- A hand nut that joins a pipette's tip manifold to its handle, undone without tools.
- Datum: the handle's shoulder, 17 mm across, where the nut stops; depths count downward.
- Handle: M15 x 1 outside thread from the shoulder to 7.9 mm.
- Manifold's neck: flange 13.4 mm across, from 7.9 to 9.4 mm deep; below it the neck is 10.03 mm. The neck turns while the nut stands still.
- Under the flange: an O-ring to be squeezed to 1.15 mm, then a loose washer, 10.2 x 13.5 x 0.5 mm. The nut carries both.
- Room: the manifold's lid lies 13 mm deep. An ejector part stands 9.8 mm ahead of the axis. Both sides are open to finger and thumb.
- Load: ejecting tips pulls the manifold down with 45 N.
- The nut stays on the manifold and is autoclaved at 121 °C for 20 minutes.
- 3,000 a year.

Squeezing the O-ring by a fixed amount means that the nut must stop on the shoulder, not on the rubber. Its lip therefore starts 9.4 + 1.15 + 0.5 = 11.05 mm below the shoulder, and no feel is needed to tighten it.

The nut is moulded in PVDF, which withstands the steam, with the thread formed on an unscrewing core.

- **Lip:** 1.5 mm thick with a 10.4 mm hole, which passes the neck but holds the washer. Ejection shears it with 45 / (π x 13.8 x 1.5) = 0.7 MPa.
- **Bore:** 13.8 mm round the flange, so the neck turns freely.
- **Outside:** 19 mm at the top, tapering slightly downward, which clears the ejector part by at least 0.3 mm. The total height of 12.55 mm clears the lid by 0.45 mm.
- **Grip:** twelve shallow flutes, about 0.5 mm deep, leave some 1.35 mm of wall over the thread.

The part in FreeCAD (millimetres):

```python
"""Connecting nut.

It stands on z = 0 with its lip down; its top, at z = NUT_H, meets the handle's shoulder.
NOSE_L and NUT_Z count from the handle's underside, which lies SHOULDER_H above that shoulder.
"""

import math

import FreeCAD as App
import Part
from FreeCAD import Vector

DRAFT = 0.6
THREAD_D = 15
NOSE_L = 9.4
SHOULDER_H = 1.5
NUT_D = 19
NUT_LIP = 1.5
NECK_D = 10
NECK_FLANGE_D = 13.4
NECK_FLANGE_H = 1.5
BRAKE_GAP = 1.15
WASHER_T = 0.5
NUT_Z = -NOSE_L - NECK_FLANGE_H - BRAKE_GAP - WASHER_T - NUT_LIP
NUT_H = -SHOULDER_H - NUT_Z


def bore(d, z0, z1):
    """A round cutter about z, from z0 up to z1."""
    return Part.makeCylinder(d / 2, z1 - z0, Vector(0, 0, z0))


thread = -NOSE_L - NUT_Z - 0.5
foot_r = NUT_D / 2 - NUT_H * math.tan(math.radians(DRAFT))
nut = Part.makeCone(foot_r, NUT_D / 2, NUT_H)
nut = nut.cut(bore(NECK_D + 0.4, 0, NUT_H))
nut = nut.cut(bore(NECK_FLANGE_D + 0.4, NUT_LIP, NUT_H))
nut = nut.cut(bore(THREAD_D, thread, NUT_H))

flute = Part.makeCone(1.7, 1.4, NUT_H, Vector(NUT_D / 2 + 0.9, 0, -2))  # finger flutes
for i in range(12):
    nut = nut.cut(flute.rotated(Vector(0, 0, 0), Vector(0, 0, 1), i * 30))

result = nut.removeSplitter()
Part.show(result)
```
